A dealer passes the cable's plug through a hatch in the top of a pool robot, and this lid closes the hatch afterwards; it comes off by hand and carries no cable pull. From the cable's axis, the hatch runs from 0 to 56 mm and 30 mm to each side, inside a recess 2 mm deep that runs from 0 to 64 mm and across the full 87 mm of the robot's bridge. The bridge's top is flat to about 16 mm and then curves down by 9 mm at the recess's end, and rims along the hatch's sides end 17.5 mm below the flat top. A bend guard with a 22 mm neck, 18 mm across its flats, stands on the cable's axis, and its 35 mm rubber collar lies on the bridge's top. Expect sun and pool water, and 40,000 a year.

The cover should disappear into the bridge, so it is a 2 mm ASA skin that follows the same curve and fills the recess with 0.3 mm to spare at its ends. Half of the guard's outline is cut from its edge, so it closes round the neck after the cable is in place.

Four hooks reach down inside the hatch and catch under its side rims by 0.6 mm. Their backs slope, so a firm pull frees them without a tool. The skin lies flush in the recess and flat on its floor, and a plain edge would leave a nail no gap at all, so the underside has a nail slot at each side edge, 1 mm high and 5 mm deep, from 40 to 60 mm from the cable's axis. Above it 1 mm of skin remains. With the robot's lids open a nail reaches it and lifts that end first, and the cover then draws out from under the guard's collar. Each hook is 1.6 mm thick, and the shorter pair, under the curve, has about 13 mm of free length. The strain there is 1.5 × 1.6 × 0.6 / 13² = 0.9%, which ASA can take again and again.

The mould parts along the outer face, with a slide at each side for the barbs.

The part in build123d (millimetres):

```python
"""Cable cover, placed as in the robot: the cable's axis stands at x = 68, y = 0, and the bridge's flat top is at z = 267.5."""

import math
from functools import cache
from build123d import *

THIN = 2.0
DRAFT, LEAST_DRAFT = 1.0, 0.6
PLAY = 0.2  # a side, where mouldings run or slide
CABLE_X = 68
BRIDGE_TOP = 267.5
BRIDGE_Y = 43.4
CHEEK_X = 165.5
CHEEK_UNDER = 92
CABLE_COVER_END = 132
HATCH_Y = 30
HATCH_UNDER = 250
HATCH_HOOKS_X = (82, 110)
NAIL_X, NAIL_DEPTH, NAIL_HEIGHT = (108, 128), 5, 1  # slot under each side edge, by which a nail lifts the cover
ACROSS = Plane.YZ  # sketched in y and z, grown along x
ALONG = Plane(origin=(0, 0, 0), x_dir=(1, 0, 0), z_dir=(0, -1, 0))  # sketched in x and z, grown along -y
CUT, KEEP = Mode.SUBTRACT, Mode.INTERSECT


def slope(degrees):
    return math.tan(math.radians(degrees))


def headings(circles):
    """The direction of the tangent from each circle (u, v, radius) to the next; a negative radius is passed clockwise."""
    pairs = zip(circles, circles[1:] + circles[:1])
    return [math.atan2(b[1] - a[1], b[0] - a[0]) + math.asin((a[2] - b[2]) / math.dist(a[:2], b[:2])) for a, b in pairs]


def touch(circle, heading):
    return circle[0] + circle[2] * math.sin(heading), circle[1] - circle[2] * math.cos(heading)


def swing(radius, arrives, leaves):
    return (leaves - arrives) % math.tau if radius > 0 else -((arrives - leaves) % math.tau)


def belted(circles):
    """The wire that runs anticlockwise round the circles like a belt."""
    ways, edges = headings(circles), []
    for k, here in enumerate(circles):
        if here[2]:
            turn = swing(here[2], ways[k - 1], ways[k])
            edges.append(Edge.make_three_point_arc(*(touch(here, ways[k - 1] + turn * part) for part in (0, 0.5, 1))))
        edges.append(Edge.make_line(touch(here, ways[k]), touch(circles[(k + 1) % len(circles)], ways[k])))
    return Wire(edges)


def mitred(points, inset):
    """For each corner of an anticlockwise polygon: its place after the inset, its mitre, and whether it is convex."""
    result = []
    for before, here, after in zip(points[-1:] + points, points, points[1:] + points[:1]):
        a, b = (Vector(*here) - Vector(*before)).normalized(), (Vector(*after) - Vector(*here)).normalized()
        mitre = Vector(-a.Y - b.Y, a.X + b.X) / (1 + a.dot(b))
        result.append((Vector(*here) + mitre * inset, mitre, a.cross(b).Z > 0))
    return result


def corners(*points):
    """A polygon through (u, v) or, with a rounded corner, (u, v, radius)."""
    if sum(a[0] * b[1] - a[1] * b[0] for a, b in zip(points, points[1:] + points[:1])) < 0:
        points = points[::-1]

    def outline(inset=0):
        circles = []
        for point, (place, mitre, convex) in zip(points, mitred([p[:2] for p in points], inset)):
            radius = point[2] if len(point) > 2 else 0
            radius = radius and (max(radius - inset, 0.3) if convex else -max(radius + inset, 0.3))
            circles.append((place.X + mitre.X * radius, place.Y + mitre.Y * radius, radius))
        return belted(circles)

    return outline


def paired(*half):
    """Points on the positive side, followed by their mirror images."""
    return *half, *((-p[0], *p[1:]) for p in reversed(half) if p[0])


def oblong(u0, u1, v0, v1, radius=0):
    return corners((u0, v0, radius), (u1, v0, radius), (u1, v1, radius), (u0, v1, radius))


def centred(width, height, radius=0, at=(0, 0)):
    return oblong(at[0] - width / 2, at[0] + width / 2, at[1] - height / 2, at[1] + height / 2, radius)


def flatted(d, flats):
    """A circle with two flats, which face along v."""

    def outline(inset=0):
        r, v = d / 2 - inset, flats / 2 - inset
        u = math.sqrt(r * r - v * v)
        return Wire([Edge.make_three_point_arc((u, -v), (r, 0), (u, v)), Edge.make_line((u, v), (-u, v)),
                     Edge.make_three_point_arc((-u, v), (-r, 0), (-u, -v)), Edge.make_line((-u, -v), (u, -v))])

    return outline


def sketch(outline, level=0, on=Plane.XY, inset=0):
    return on.offset(level) * Face(outline(inset))


def stepped(outline, levels, on=Plane.XY):
    """The outline grown through (level, inset) pairs, for drafts and chamfers."""
    return Solid.make_loft([on.offset(level) * outline(inset) for level, inset in levels], ruled=True)


def drafted(outline, start, end, draft=DRAFT, on=Plane.XY, inset=0):
    """An extrusion that has its size at start and narrows toward end."""
    return stepped(outline, ((start, inset), (end, inset + abs(end - start) * slope(draft))), on)


def prism(outline, start, end, on=Plane.XY, inset=0):
    return Solid.extrude(sketch(outline, start, on, inset), on.z_dir * (end - start))


ARCH = corners(*paired((CHEEK_X + 0.2, CHEEK_UNDER - 20), (CHEEK_X - 1.35, 219, 25), (135, 257.5, 12), (102, BRIDGE_TOP, 120)))
GUARD_NECK = flatted(22, 18)


def cable_cover_plan(gap=0):
    return drafted(oblong(CABLE_X, CABLE_COVER_END, -60, 60), 250, 280, -DRAFT, inset=gap)


def guard_hole():
    return Pos(CABLE_X, 0) * prism(GUARD_NECK, 255, 270, inset=-0.1)


@cache
def make_cable_cover():
    """Lifts off from outside, against the slopes of its four hooks, to let the plug through; its notch closes round the bend guard."""
    y = HATCH_Y - 0.3
    hook = corners((y - 1.6, BRIDGE_TOP), (y, BRIDGE_TOP), (y, HATCH_UNDER + PLAY), (y + 0.9, HATCH_UNDER - 0.8), (y + 0.9, HATCH_UNDER - 1.3), (y - 0.4, HATCH_UNDER - 4), (y - 1.3, HATCH_UNDER - 4))
    hooks = [prism(hook, x - 5, x + 5, ACROSS) & drafted(centred(8, 80, at=(x, 0)), BRIDGE_TOP, HATCH_UNDER - 5, LEAST_DRAFT) & prism(ARCH, -70, 70, ALONG, 1) for x in HATCH_HOOKS_X]
    nail_slot = prism(ARCH, -70, 70, ALONG, THIN - NAIL_HEIGHT) & drafted(oblong(*NAIL_X, BRIDGE_Y - 0.3 - NAIL_DEPTH, BRIDGE_Y + 1), 257, BRIDGE_TOP, LEAST_DRAFT)
    with BuildPart() as cover:
        extrude(sketch(ARCH, on=ALONG), BRIDGE_Y - 0.3, both=True)
        add(prism(ARCH, -70, 70, ALONG, THIN), mode=CUT)
        add(cable_cover_plan(0.3), mode=KEEP)
        add(hooks + [h.mirror(Plane.XZ) for h in hooks])
        add([guard_hole(), nail_slot, nail_slot.mirror(Plane.XZ)], mode=CUT)
    return cover.part


result = make_cable_cover()
```
